Lower half of the gearbox in a valve actuator. It holds the motor, five gear pins and the output shaft's lower bush. Datum: output axis; z in the product's heights, with the lid's joint at z 117.5.

- Pins: 2 mm at (-55.8, -8.1), (-42.4, -6.2) and (-40.9, 6.2); 3 mm at (-27.5, 7.8) and (-27.5, -7.6).
- Gear tip radii in that order: 6.4, 11.4, 10.4, 11.4 and 11.8 mm. Undersides: z 116.6, 117.2, 113.2, 108.1 and 100.2.
- Output gear: radius 23.7, underside z 100.3.
- Bush: 15 mm, with an 18 mm flange.
- Motor: 24.4 mm, face at z 110, two M3 screws 17 mm apart, centred at (-57, 0.3).
- Housing: bosses at z 115, at (18.5, ±22.7) and (-12, ±27.2); an 18.2 mm locating bore on the output axis, down to z 96.1; screw posts beside the case at (-34.5, ±23), 6.2 mm across from z 104 up.
- Lid: two 2.2 mm tapping screws at (-51, 16.8) and (-52, -18.6); 2.2 mm peg holes at (6, ±27.4).
- Two motor wires pass underneath.
- Load: 384 N between output gear and last pin at 8 N m, 624 N at stall.

Tooth forces of up to 624 N bear on the pins and the shaft, so all lower bearings sit in one moulding and their distances can't shift at assembly. PA6-GF30 is stiff enough for this with floors of 1.6 mm and side walls of 1.5 mm, which thin to 1.0 mm beside the housing's screw posts.

The gears start at different heights, so the floor is stepped: its underside is at z 98.1 below the output gear and at 105.6 below the faster gears, with a 2 mm deck over the motor. The walls follow each gear as a round bay, about 0.6 mm clear of the tips. This keeps the case small, and the curved walls stiffen it. Radii at the floors ease the flow of the glass-filled plastic.

Pin holes are 1% under size for a light press. A round pilot centres the tray in the housing, four ears take the housing's screws and two the lid's, and two 2 mm pegs place the lid. Four pairs of small fingers underneath grip the motor's wires. Everything draws along z, so the tool needs no slides.

The model, in FreeCAD:

```python
"""Gear tray."""

import math
import FreeCAD as App
import Part
from FreeCAD import Vector

draft = 0.6
plan_a = 74
seal_z = 96.1
shell_screws = [(x, y) for x in (-34.5, 34.5) for y in (-23, 23)]
stages = [(0.5, 10, 24, 98), (0.5, 10, 44, 188), (0.5, 10, 40, 263), (0.5, 10, 44, 187), (0.75, 11, 30, 90), (1, 11, 46, 195.4)]
shift = 0.3
pinion_z = [(116.4, 119.6), (121.6, 124.2), (117.2, 122), (113.2, 117.4), (108.1, 113.5), (100.2, 107.6)]  # the fourth gear's pinion reaches over the output gear's tips, and is shorter than the fifth wheel so that it clears them as the gears float
wheel_z = [(116.6, 119), (122, 124), (117.4, 121.7), (113.5, 117.1), (107.6, 113.2), (100.3, 107.3)]
gear_pins = [(2, 14, 112), (2, 18, 108), (2, 18, 108), (3, 20, 100.4), (3, 20, 96.6)]  # diameter, length, foot
peg_d = 2
case_wall = 1.6
pan_z = 98.1
deck_z = 105.6
motor_z = 110
rim_z = 117.5
inner_r, outer_r, notch_fillet = case_wall / 2, 1.5 * case_wall, 1  # where the case's walls meet its floors, and where its bays meet
mount_ears, mount_z = [(18.5, -22.7), (18.5, 22.7), (-12, -27.2), (-12, 27.2)], 115
lid_ears, pegs = [(-51, 16.8), (-52, -18.6)], [(6, -27.4), (6, 27.4)]
motor_d = 24.4
motor_holes = 17
motor_deck, boss_relief = motor_z + 2, 7
wire_clips, clip_gap = [(-42, 13, deck_z, 0), (-18, 13.5, pan_z, 15), (0, 20, pan_z, 0), (17, 14, pan_z, -25)], 1.75  # under the tray: x, y, root, heading


def polar(r, angle, about=(0, 0)):
    return about[0] + r * math.cos(math.radians(angle)), about[1] + r * math.sin(math.radians(angle))


def bearing_to(at, to):
    return math.degrees(math.atan2(to[1] - at[1], to[0] - at[0]))


axles = [(0, 0)]  # place of the motor, the five compound gears and the output gear
for module, small, large, bearing in stages[::-1]:
    axles = [polar(module * (small + large) / 2, bearing, axles[0]), *axles]
wheel_r = [module * (large / 2 + 1 - shift) for module, _, large, _ in stages]
motor_screws = [polar(motor_holes / 2, angle, axles[0]) for angle in (135, -45)]


def post(at, z0, z1, d, lean=draft, seam=0):
    """A round boss or hole, d across at z0, that narrows toward z1. seam is the heading of its seam line."""
    r0, r1 = d / 2, d / 2 - abs(z1 - z0) * math.tan(math.radians(lean))
    if z1 < z0:
        z0, z1, r0, r1 = z1, z0, r1, r0
    base = Vector(at[0], at[1], z0)
    body = Part.makeCone(r0, r1, z1 - z0, base) if lean else Part.makeCylinder(r0, z1 - z0, base)
    if seam:
        body.rotate(base, Vector(0, 0, 1), seam)
    return body


def tapered(y, z, w, h, depth, lean=draft):
    """A rib, w by h at the level z, that narrows downward."""
    wires = []
    for down in (0, depth):
        less = down * math.tan(math.radians(lean))
        a, b = w / 2 - less, h / 2 - less
        corners = [(-a, -b), (a, -b), (a, b), (-a, b), (-a, -b)]
        wires.append(Part.makePolygon([Vector(u, y + v, z - down) for u, v in corners]))
    return Part.makeLoft(wires, True, True)


def turned(points):
    """A solid of revolution about Z, from (r, z) corners."""
    outline = Part.makePolygon([Vector(r, 0, z) for r, z in points + points[:1]])
    return Part.Face(outline).revolve(Vector(0, 0, 0), Vector(0, 0, 1), 360)


def gear_foot(k):
    return min(wheel_z[k - 1][0], pinion_z[k][0])


def case_bays():
    """The round bays of the gear case: centre and radius inside."""
    return [(axles[0], motor_d / 2 + 0.3), *((at, r + 0.55) for at, r in zip(axles[1:], wheel_r))]


def slot(a, b, angle, r, z):
    """The outline of a slot with its ends round a and b, where angle is the heading from b to a."""
    def point(about, turn):
        return Vector(*polar(r, angle + turn, about), z)

    return Part.Wire([
        Part.Arc(point(a, -90), point(a, 0), point(a, 90)).toShape(),
        Part.LineSegment(point(a, 90), point(b, 90)).toShape(),
        Part.Arc(point(b, 90), point(b, 180), point(b, 270)).toShape(),
        Part.LineSegment(point(b, 270), point(a, -90)).toShape(),
    ])


def ear(at, z0, z1, d):
    """A screw ear with its web to the nearest bay."""
    centre, r = min(case_bays(), key=lambda bay: math.dist(bay[0], at) - bay[1])
    angle = bearing_to(centre, at)
    inner = polar(-3, angle, at)
    less = abs(z1 - z0) * math.tan(math.radians(draft))
    return Part.makeLoft([slot(at, inner, angle, d / 2, z0), slot(at, inner, angle, d / 2 - less, z1)], True, True)


def bay_block(bays, z0, z1, grow, notch, edge=0.0):
    """Round bays run together: at z0 their radii are larger by grow, and they narrow toward z1. notch rounds the creases between them, and edge the end at z1."""
    posts = []
    for i, (at, r) in enumerate(bays):
        # each seam line lies inside another bay, so that only the creases run from end to end
        seam = bearing_to(at, bays[0 if i else 1][0])
        posts.append(post(at, z0, z1, 2 * (r + grow), seam=seam))
    block = posts[0].fuse(posts[1:]).removeSplitter()
    block = block.makeFillet(notch, [e for e in block.Edges if e.BoundBox.ZLength > 0.1])
    if edge:
        block = block.makeFillet(edge, [e for e in block.Edges if abs(e.CenterOfMass.z - z1) < 0.01])
    return block


def meeting(whole, a, b, z0, z1):
    """The edges where the faces of two blocks meet, with their middles between two levels."""
    edges = []
    for e in whole.Edges:
        middle = e.valueAt((e.FirstParameter + e.LastParameter) / 2)
        if z0 + 0.01 < middle.z < z1 - 0.01:
            spot = Part.Vertex(middle)
            if all(spot.distToShape(block.Shells[0])[0] < 0.001 for block in (a, b)):
                edges.append(e)
    return edges


def rooted(block, z, way=1, radius=inner_r):
    """A block that stands on the level z (way 1) or hangs from it (way -1), with a fillet round its root."""
    ground = post((0, 0), z, z - way, 4 * plan_a, 0)
    flared = block.fuse(ground).removeSplitter()
    root = [e for e in flared.Edges if abs(e.CenterOfMass.z - z) < 0.09 and e.Length < 4 * plan_a]  # not the rim of the ground
    return flared.makeFillet(radius, root).cut(ground)


def boss(at, z0, z1, d):
    return rooted(post(at, z0, z1, d), z0, math.copysign(1, z1 - z0))


def make_gear_tray():
    bays, floor, deck = case_bays(), pan_z + case_wall, deck_z + case_wall
    pan = [(axles[6], bays[6][1] + 0.1), (axles[5], 7.4)]

    hall = bay_block(bays[:6], rim_z, deck, 0.1, outer_r, inner_r)
    step = rooted(bay_block([*bays[:2], (axles[2], 1.2)], deck, motor_deck, case_wall - 0.2, notch_fillet), deck)  # motor deck, with the foot of the second pin's post
    room = hall.cut(step)
    room = room.makeFillet(inner_r, meeting(room, hall, step, motor_deck - 0.1, motor_deck + 0.1))
    room = room.fuse(bay_block(pan, rim_z, floor, 0.1, outer_r, inner_r)).removeSplitter()

    tray = bay_block(bays[2:6], rim_z, deck_z, case_wall, notch_fillet, outer_r)
    for block, low in (
        (bay_block(pan, rim_z, pan_z, case_wall, notch_fillet, outer_r), pan_z),
        (bay_block(bays[:2], rim_z, deck_z, case_wall, notch_fillet), deck_z),
    ):
        joined = tray.fuse(block).removeSplitter()
        tray = joined.makeFillet(inner_r, meeting(joined, tray, block, low, rim_z))

    parts = [turned([(0, pan_z), (9.05, pan_z), (9.05, seal_z + 0.5), (8.65, seal_z + 0.1), (0, seal_z + 0.1)])]  # pilot
    parts += [ear(at, rim_z, mount_z, 6.4) for at in mount_ears]
    parts += [ear(at, rim_z, rim_z - 7, 5) for at in lid_ears]
    parts += [ear(at, rim_z, mount_z, 4.4) for at in pegs]
    parts += [post(at, rim_z, rim_z + case_wall, peg_d) for at in pegs]
    for k, z in ((4, deck_z), (5, pan_z)):
        parts.append(boss(axles[k], z, gear_pins[k - 1][2] - 1.2, 6.2))
    for x, y, z, heading in wire_clips:  # each pinches the motor's two wires
        for s in (-1, 1):
            clip = tapered(s * (clip_gap + 1.2) / 2, 1.2, 3, 1.22, 3.6)
            clip.Placement = App.Placement(Vector(x, y, z), App.Rotation(Vector(0, 0, 1), heading))
            parts.append(clip)
    tray = tray.fuse(parts).removeSplitter()
    tray = tray.cut(room)

    posts, holes = [], []
    for k, z in ((1, motor_deck), (2, motor_deck), (3, deck), (4, deck), (5, floor)):
        d, _, foot = gear_pins[k - 1]
        posts.append((boss if k == 3 else post)(axles[k], z, gear_foot(k) - 0.1, d + 2.6))
        holes.append(post(axles[k], foot, gear_foot(k), 0.99 * d, 0))  # a press fit
    tray = tray.fuse(posts).removeSplitter()

    tray = tray.cut(bay_block(bays[:2], deck_z, motor_z, -0.05, outer_r, inner_r))  # the motor's room
    holes.append(turned([(0, floor), (9.1, floor), (9.1, floor - 0.5), (7.8, floor - 0.5), (7.47, floor - 0.9), (7.47, seal_z), (0, seal_z)]))  # lower bush
    holes.append(post(axles[0], motor_z, motor_deck, 6.5, 0))
    holes += [post(at, motor_z, motor_deck, 3.3, 0) for at in motor_screws]
    holes += [post(at, mount_z, rim_z, 3.2, 0) for at in mount_ears]
    holes += [post(at, rim_z, rim_z - 6.2, 1.9) for at in lid_ears]
    holes += [post(at, rim_z, deck_z, boss_relief, -draft) for at in shell_screws if at[0] < 0]
    return tray.cut(holes).removeSplitter()


result = make_gear_tray()
Part.show(result)
```
